An ultrasonic module sits behind a robot's face. A bracket at each end must hold its circuit board without screws, and pupils must be able to take it out. One shape serves both ends.

Datum: distances forward from the front of the head's inner frame; heights from the module's centre line.

- Inner frame: 3 mm thick, with a slot for a 12 mm high, 3 mm thick tail, centred on the line.
- Face plate: inner side at 27.5. It is fitted last.
- Module board: 20 mm high, from 21.4 to 23.0 forward. The bracket slides on from the board's end and sits 1.5 to 4.5 mm in from it.
- There, a sensor can in front of the board is up to 12.5 mm high. Chips behind it are up to 9.9 mm high and 1.6 mm deep.
- Head lid: 26.5 above the line.
- Load: the module's few grams and the push of its plugs.
- 6,000 a year.

With the face fitted last, the bracket needs no fastener: it is shut in between face and inner frame. It is 27.3 mm long in a 27.5 mm space, and its 12 mm tail presses into the frame.

The board sits in an upright slot 2.0 mm wide and 20.6 mm high, which leaves 0.2 mm on each face and 0.3 mm at each edge. A 13.6 mm high throat, open to the front, clears the can and runs far enough back to clear the chips. Above and below it, wood remains before and behind the board's edges and holds it both ways.

The front is 29 mm high, so 4.2 mm of wood is left beyond each end of the slot. Behind the board it tapers to 18 mm. Laser-cut 3 mm plywood gives these small square-ended openings in one pass.

CAD program (CadQuery, mm):

```python
"""Sensor stay. Slides over one end of the sensor's board and is shut in between face and inner frame.

Drawn from the side: x runs backward from the middle of the inner frame's thickness, so the frame's front is at x = -1.5;
y is the height from the module's centre line.
"""

import cadquery as cq

SHEET = 3  # basswood plywood as its batch measures, 2.7 to 3.2; the tail and the place of the board's slot follow it, the slot's size stays
LEAD_IN = 0.5  # chamfer on tabs
FACE_Y = -29
STAY_TAB = 12
STAY_PLAY = 0.2
STAY_H, STAY_TAIL_H, STAY_NECK, STAY_THROAT = 29, 18, (-16, -12), (13.6, 4)  # its throat clears can and chips
SENSOR_H = 20
SENSOR_T = 1.6
CAN_L = 12
CAN_PROUD = 4.5

front, rear = FACE_Y + STAY_PLAY, -SHEET / 2
board = FACE_Y - SHEET - CAN_PROUD + CAN_L
throat_h, throat_depth = STAY_THROAT
throat_end = board + throat_depth

half = [
    (front, STAY_H / 2),
    (STAY_NECK[0], STAY_H / 2),
    (STAY_NECK[1], STAY_TAIL_H / 2),
    (rear, STAY_TAIL_H / 2),
    # the tab stands one sheet out of the rear edge
    (rear, STAY_TAB / 2),
    (rear + SHEET - LEAD_IN, STAY_TAB / 2),
    (rear + SHEET, STAY_TAB / 2 - LEAD_IN),
]

stay = (
    cq.Workplane("XY")
    .polyline(half + [(x, -y) for x, y in reversed(half)])
    .close()
    .extrude(SHEET)
    # slot for the board
    .moveTo(board + SENSOR_T / 2, 0)
    .rect(SENSOR_T + 2 * STAY_PLAY, SENSOR_H + 3 * STAY_PLAY)
    .cutThruAll()
    # throat
    .moveTo((FACE_Y + throat_end) / 2, 0)
    .rect(throat_end - FACE_Y, throat_h)
    .cutThruAll()
)

result = stay
```
